Inside three joints of a mower's arm a hub passes the reducer's torque to the next link: 9,000 a year, 38 N m at peak. From the link's mounting face, z = 0, things lie as follows. The link has a 25.02 mm recess, 1.5 mm deep, and six 3.3 mm holes on a 19 mm circle. A crossed roller bearing with a 25 mm bore fills z = 1.5 to 9.5. The reducer's cup bolts on at z = 11, centred on an 11 mm bore, with six 3.4 mm holes on a 19 mm circle, turned 30° from the link's. A 0.15 mm friction shim lies on each of the two mounting faces. The motor shaft's end bearing, 8 mm outside and 2.5 mm wide, reaches z = 14.5 and must be free to slide by 0.5 mm. The joint is sealed and greased.

Everything here shares one axis, so the hub is turned from bar in two set-ups. Both screw circles are 19 mm, which puts twelve M3 threads in one ring, under 5 mm apart and with 1.5 mm of metal outside them. That calls for 42CrMo4; aluminium would leave little in hand. The threads run right through, 10.7 mm long.

The body stops 0.15 mm short of each mounting face, which leaves exactly the shims' thickness. At 38 N m the screws must resist 4.0 kN of slip at 9.5 mm radius, so the faces stay flat and full.

The outside is 24.98 mm where it enters the link and 25.01 mm under the bearing, for a light press. A 28.4 mm shoulder stops the inner ring. Behind it a 10.98 mm neck centres the cup. The neck's bore holds the shaft bearing in a seat 3.0 mm deep, so the 2.5 mm ring has its float and the hub's screws can't load it.

The model, in FreeCAD:

```python
"""Large output hub."""

import math

import FreeCAD as App
import Part
from FreeCAD import Vector

HUB_R, HUB_SCREWS_R, PILOT_H = 12.5, 9.5, 1.5  # every joint's output: six M3 on a 19 circle, pilot 25
ROTOR_BEARING = (5, 8, 2.5)
END_FLOAT = 0.5  # the housing's bearing locates the rotor; the hub's slides in its seat
BEARING = (41, 8)
BOSS, BOSS_PCD = 11, 19
SCREW = 3
SHIM = 0.15


def polar(r, angle):
    return r * math.cos(math.radians(angle)), r * math.sin(math.radians(angle))


def profile(*points):
    """A face through (radius, height), to be revolved."""
    corners = [Vector(r, 0, z) for r, z in points]
    return Part.Face(Part.makePolygon(corners + corners[:1]))


def hub_profile():
    end, tip, seat = PILOT_H + BEARING[1], BOSS + 3.5, ROTOR_BEARING[1] / 2 + 0.012
    face, pilot, tight, back = SHIM, HUB_R - 0.01, HUB_R + 0.005, BOSS - SHIM
    outside = [
        (pilot - 0.4, face),
        (pilot, face + 0.4),
        (pilot, PILOT_H),
        (tight, PILOT_H + 0.3),
        (tight, end),
        (HUB_R + 1.7, end),
        (HUB_R + 1.7, back),
        (5.49, back),
        (5.49, tip - 0.3),
        (5.19, tip),
    ]
    floor = tip - ROTOR_BEARING[2] - END_FLOAT
    return outside, [(3.5, face), (3.5, floor), (seat, floor), (seat, tip)]


def flexspline_screws():
    return [polar(BOSS_PCD / 2, 30 + 60 * k) for k in range(6)]


def hub_holes():
    spots = [polar(HUB_SCREWS_R, 60 * k) for k in range(6)] + flexspline_screws()
    return [Part.makeCylinder(SCREW / 2, BOSS + 2, Vector(x, y, -1)) for x, y in spots]


outside, inside = hub_profile()
hub = profile(*outside, *reversed(inside)).revolve(Vector(0, 0, 0), Vector(0, 0, 1), 360)
hub = hub.cut(hub_holes())

result = hub
Part.show(result)
```
